A small tank of salt water feeds a toy's fuel cell, and this part closes it. Datum: centre of the tank's rim, z up, y rearward.

- Tank: 30.7 x 29.7 mm outside at the rim, mouth 28.3 x 27.3. In the middle of the front and back walls a nub, 3 wide and 1.8 high, stands out 0.6; its square underside is at z = -7.5.
- The cell is a flat cassette, 20 wide and 5.7 thick, with a head 25 wide. It hangs in the cap centred on y = 0, at x = 3.5 on the cap's top, and leans 15° with its lower end toward -x. A child draws it out often. Its electrical contacts face forward. The head stands 3.6 above the cap, and the contacts' bare tails, to which the leads are soldered, 7.
- Water is added from a dropper with the cell in place, and must not wet the contacts.
- The cell gives off a little hydrogen, which must escape.
- The cap comes off by hand for rinsing.
- 30,000 a year.

The cassette comes out often and the cap seldom, so the two are separate jobs. The cassette has a slot 20.6 x 6.0 with a 0.8 chamfer, and its wider head rests on the plate. Two ribs below, 3 deep, guide it.

The cap holds by a loop at the front and one at the back, each hanging over a nub. A loop has to spring out by 0.47 to pass, as its draft takes 0.08 off the bar's inner face. At 1.3 thick and 7.7 long that strains it by 1.5 x 1.3 x 0.47 / 59, about 1.55%. That is fair for ABS now and then, but not for daily use. Lips 3 deep inside the mouth centre the cap with 0.1 a side. The nubs are square underneath, so a thumbnail has to spring each bar out. Behind a plain bar's lower edge the gap would be about 0.2, too narrow for a nail. A chamfer of 0.6 on that inner edge of both bars opens it to about 0.8, and the cap comes off by hand, one loop after the other.

Water goes in behind the cassette, whose body shields the contacts only up to the top of its head. Their tails stand bare 3.4 above it, where a stray drop would wet them. So a wall stands along the funnel's front edge, 15 long, 1 thick and 8 high from the plate, which is 1 above the tails. It clears the cassette's back by 1.15, and the head reaches 5 past it at either end, for finger and thumb. A funnel at y = 9, 14 x 9.6 and 3 high, narrows at 20° to a hole about 9 x 4.5. It stays open, so hydrogen leaves by the same way. The plate is 1.3 thick, moulded in ABS.

The model, in FreeCAD:

```python
"""Tank cap. Its origin is on the tank's rim."""

import math

import FreeCAD as App
import Part
from FreeCAD import Vector

DRAFT = 1
FINE_DRAFT = 0.6  # latch loops and their windows
PLAY = 0.2
WALL = 1.5
THIN_WALL = 1.3
TANK_L = 31
TANK_W = 30
TANK_R = 3
TANK_H = 51
NUB_Z = 43.5
CAP_T, CAP_LIP_H, LOOP_W, LOOP_T, LOOP_GAP, LOOP_BAR = 1.3, 3, 6.4, 1.3, 3.7, 1.7
FUNNEL_Y, FUNNEL_L, FUNNEL_W, FUNNEL_H, FUNNEL_RIM, FUNNEL_SLOPE = 9, 14, 9.6, 3, 1, 20  # takes the brine, lets air in and hydrogen out
SLOT_CHAMFER = 0.8
NAIL_CHAMFER = 0.6  # inside the lower edge of a loop's bar, for a thumbnail
SHIELD_Y, SHIELD_L, SHIELD_T, SHIELD_H = 4.5, 15, 1, 8  # stands 1 above the contacts' tails
CELL_X = 3.5
CELL_W = 20
CELL_SLANT = 15
CELL_SKIN = 1.3
ELECTRODE_T = 0.5
FELT_T = 1
FELT_SQUEEZE = 0.2
RAIL_H = 1.3
PACK_T = 2 * ELECTRODE_T + FELT_T - FELT_SQUEEZE
TRAY_T = CELL_SKIN + PACK_T
HEAD_T = TRAY_T + CELL_SKIN
CELL_T = RAIL_H + HEAD_T
UP = Vector(0, 0, 1)


def tan(degrees):
    return math.tan(math.radians(degrees))


def panel(length, width, radius=0, at=(0, 0)):
    """A rectangle, as a function that gives its wire for an inset."""
    x, y = at

    def outline(inset):
        a, b = length / 2 - inset, width / 2 - inset
        if not radius:
            return Part.makePolygon([
                Vector(x + a, y + b), Vector(x - a, y + b),
                Vector(x - a, y - b), Vector(x + a, y - b), Vector(x + a, y + b),
            ])
        r = radius - inset
        c, d = a - r, b - r
        return Part.Wire([
            Part.makeCircle(r, Vector(x + c, y + d), UP, 0, 90),
            Part.makeLine(Vector(x + c, y + b), Vector(x - c, y + b)),
            Part.makeCircle(r, Vector(x - c, y + d), UP, 90, 180),
            Part.makeLine(Vector(x - a, y + d), Vector(x - a, y - d)),
            Part.makeCircle(r, Vector(x - c, y - d), UP, 180, 270),
            Part.makeLine(Vector(x - c, y - b), Vector(x + c, y - b)),
            Part.makeCircle(r, Vector(x + c, y - d), UP, 270, 360),
            Part.makeLine(Vector(x + a, y - d), Vector(x + a, y + d)),
        ])

    return outline


def oblong(length, width, at=(0, 0)):
    """A slot, as a function that gives its wire for an inset."""
    x, y = at
    c = (length - width) / 2

    def outline(inset):
        r = width / 2 - inset
        return Part.Wire([
            Part.makeLine(Vector(x + c, y + r), Vector(x - c, y + r)),
            Part.makeCircle(r, Vector(x - c, y), UP, 90, 270),
            Part.makeLine(Vector(x - c, y - r), Vector(x + c, y - r)),
            Part.makeCircle(r, Vector(x + c, y), UP, -90, 90),
        ])

    return outline


def drafted(outline, start, end, lean=DRAFT):
    """The outline extruded from z = start to z = end, its sides leaning in."""
    near = outline(0).translated(Vector(0, 0, start))
    far = outline(abs(end - start) * tan(lean)).translated(Vector(0, 0, end))
    return Part.makeLoft([near, far], True, True)


def loop_window(face, drop):
    """The window of a latch loop, open upward."""
    return drafted(panel(LOOP_GAP, LOOP_T + 1.2, 0, (0, -face - LOOP_T / 2 - 0.4)), CAP_T, -drop - PLAY, FINE_DRAFT)


def latch_loop(face, drop):
    """Hangs from z = 0 before a wall at y = -face, whose nub lies drop below."""
    middle = -face - 0.05 - LOOP_T / 2
    loop = drafted(panel(LOOP_W, LOOP_T + 1.2, 0, (0, middle + 0.6)), 0, CAP_T, 3)
    loop = loop.fuse(drafted(panel(LOOP_W, LOOP_T, 0, (0, middle)), 0, -drop - PLAY - LOOP_BAR, FINE_DRAFT))
    loop = loop.cut(loop_window(face, drop)).removeSplitter()
    bottom = min(loop.Faces, key=lambda f: f.CenterOfMass.z)
    edge = max(bottom.Edges, key=lambda e: e.CenterOfMass.y)
    return loop.makeChamfer(NAIL_CHAMFER, [edge])


def tank_outline(inset, height):
    """The tank is widest at its nubs."""
    inset += abs(height - NUB_Z) * tan(DRAFT)
    return panel(TANK_L - 2 * inset, TANK_W - 2 * inset, TANK_R - inset)


cap = drafted(panel(TANK_L, TANK_W - 0.4, TANK_R), 0, CAP_T, 3)
loop = latch_loop(TANK_W / 2, TANK_H - NUB_Z)
cap = cap.fuse(loop).fuse(loop.rotated(Vector(0, 0, 0), UP, 180))

# lips in the tank's mouth
lips = drafted(tank_outline(WALL - 0.15, TANK_H), 0, -CAP_LIP_H, 2)
lips = lips.cut(drafted(panel(TANK_L - 2 * WALL - 2.4, TANK_W - 2 * WALL - 2.4, 0.5), -CAP_LIP_H, 0))
lips = lips.cut(drafted(panel(2 * TANK_L, TANK_W / 2), -CAP_LIP_H, 0))
cap = cap.fuse(lips)

slot_x = CELL_X - CAP_T * tan(CELL_SLANT) / 2
guide_y = (CELL_T + 0.25 + THIN_WALL) / 2
for y in (-guide_y, guide_y):  # guides of the cassette
    cap = cap.fuse(drafted(panel(CELL_W - 6, THIN_WALL, 0, (slot_x, y)), 0, -CAP_LIP_H))
cap = cap.removeSplitter()
slot_l, slot_w = CELL_W + CAP_T * tan(CELL_SLANT) + 0.3, CELL_T + 0.3
cap = cap.cut(drafted(panel(slot_l, slot_w, 0, (slot_x, 0)), CAP_T, 0))
cap = cap.cut(drafted(panel(slot_l + 2 * SLOT_CHAMFER, slot_w + 2 * SLOT_CHAMFER, 0, (slot_x, 0)), CAP_T, 0, 45))

# behind the cassette, whose back shields only the lower part of the contacts
funnel_at = (CELL_X, FUNNEL_Y)
cap = cap.fuse(drafted(oblong(FUNNEL_L, FUNNEL_W, funnel_at), CAP_T, CAP_T + FUNNEL_H))
cap = cap.cut(drafted(oblong(FUNNEL_L - 2 * FUNNEL_RIM, FUNNEL_W - 2 * FUNNEL_RIM, funnel_at), CAP_T + FUNNEL_H, 0, FUNNEL_SLOPE))

# a wall keeps stray drops off the contacts' tails
cap = cap.fuse(drafted(panel(SHIELD_L, SHIELD_T, 0, (CELL_X, SHIELD_Y)), CAP_T, CAP_T + SHIELD_H))

result = cap.removeSplitter()
Part.show(result)
```
